Side wind bends the paint fan of a line-marking robot. A shield is wanted on each side of the nozzle.

- The robot's flat underside is 113 mm above the ground. Each shield is held there by two M4 screws, 60 mm out from the nozzle's axis and 14 mm either side of it.
- The fan opens at 80°, towards the shields. Its tip can be set from 53 to 90 mm above the ground.
- A thumb screw beside the nozzle reaches 36 mm out and must stay usable by fingers.
- Turf is up to 30 mm high; stones of 40 mm must pass under.
- Wet paint, washing water and brushing grass.
- 400 a year.

Paint must not land on the shield, so the fan's widest case sets its place. With the tip at 90 mm, the fan is 40 × tan 40° = 34 mm to each side at a height of 50 mm. I put the inner face at 48 mm, 14 mm clear, and end the shield at 50 mm: above the stones and 20 mm above the turf. The thumb screw keeps 12 mm of finger room.

The last 50 mm above the ground stay open to the wind. With the tip at 90 mm the shield covers the upper 40 mm of the fan, but with the tip at 53 mm only 3 mm, so there it hardly helps. The stones leave less than 10 mm to go deeper. A low tip still drifts least: the open 50 mm are the same at every setting, and its paint crosses them while it is fastest. So in wind, set the tip as low as the line's width allows.

It is one laser-cut blank of 1 mm stainless 304 with a single bend, 84 mm long and 63 mm deep. Stainless needs no paint that grass or cleaning would wear off. The 20 mm flange turns outward, so the screws lie outside the sprayed space. The lower corners have a 25 mm radius, so they don't catch in grass.

The model, in build123d:

```python
"""Spray screen. Keeps side wind off the part of the fan that is more than 50 above the ground. It ends there, clear of the turf, and at least 14 outside the fan.
z = 0 is the robot's underside; x = 0 is the inner face, 48 from the nozzle's axis, and +x points away from the nozzle."""

from build123d import *

CLEAR = {3: 3.4, 4: 4.5, 5: 5.5, 6: 6.6}
SCREEN_T, SCREEN_X, SCREEN_L, SCREEN_H, SCREEN_FLANGE, SCREEN_SCREW = 1, 48, 84, 63, 20, (60, 14)
SIDES = (1, -1)


def pattern(size, at=(0, 0)):
    """The corners of a rectangle of screws; two if one side is 0."""
    return list(dict.fromkeys((at[0] + a * size[0] / 2, at[1] + b * size[1] / 2) for a in SIDES for b in SIDES))


def outline(corners, plane=Plane.XY):
    """A polygon; a corner's third number is its radius."""
    points = [c[:2] for c in corners]
    turn = sum(a[0] * b[1] - a[1] * b[0] for a, b in zip(points, points[1:] + points[:1]))
    with BuildSketch(plane) as sketch:
        Polygon(*(points if turn > 0 else points[::-1]))
        for x, y, r in (c for c in corners if len(c) > 2):
            fillet(sketch.vertices().sort_by_distance((x, y, 0))[0], r)
    return sketch.sketch


def beside(points, gap):
    """The polyline that runs a gap to the left of this one."""
    ways = [(Vector(b) - Vector(a)).normalized() for a, b in zip(points, points[1:])]
    lefts = [Vector(-w.Y, w.X) for w in [ways[0], *ways, ways[-1]]]
    return [tuple(Vector(p) + (a + b) * (gap / (1 + a.dot(b))))[:2] for p, a, b in zip(points, lefts, lefts[1:])]


def folded(points, t, plane, r=None):
    """Section of a folded sheet that lies to the left of the points; r is the inside radius."""
    r, inner = r or t, beside(points, t)
    left = [(Vector(b) - Vector(a)).cross(Vector(c) - Vector(b)).Z > 0 for a, b, c in zip(points, points[1:], points[2:])]
    one = [points[0], *((*p, r + t * k) for p, k in zip(points[1:], left)), points[-1]]
    other = [inner[0], *((*p, r + t * (not k)) for p, k in zip(inner[1:], left)), inner[-1]]
    return outline(one + other[::-1], plane)


with BuildPart() as screen:
    extrude(folded([(SCREEN_FLANGE, 0), (0, 0), (0, -SCREEN_H)], SCREEN_T, Plane.XZ), SCREEN_L / 2, both=True)
    fillet(screen.edges().filter_by(Axis.X).group_by(Axis.Z)[0], 25)
    with Locations(*pattern((0, 2 * SCREEN_SCREW[1]), (SCREEN_SCREW[0] - SCREEN_X, 0))):
        Hole(CLEAR[4] / 2, 2 * SCREEN_T)

result = screen.part
```
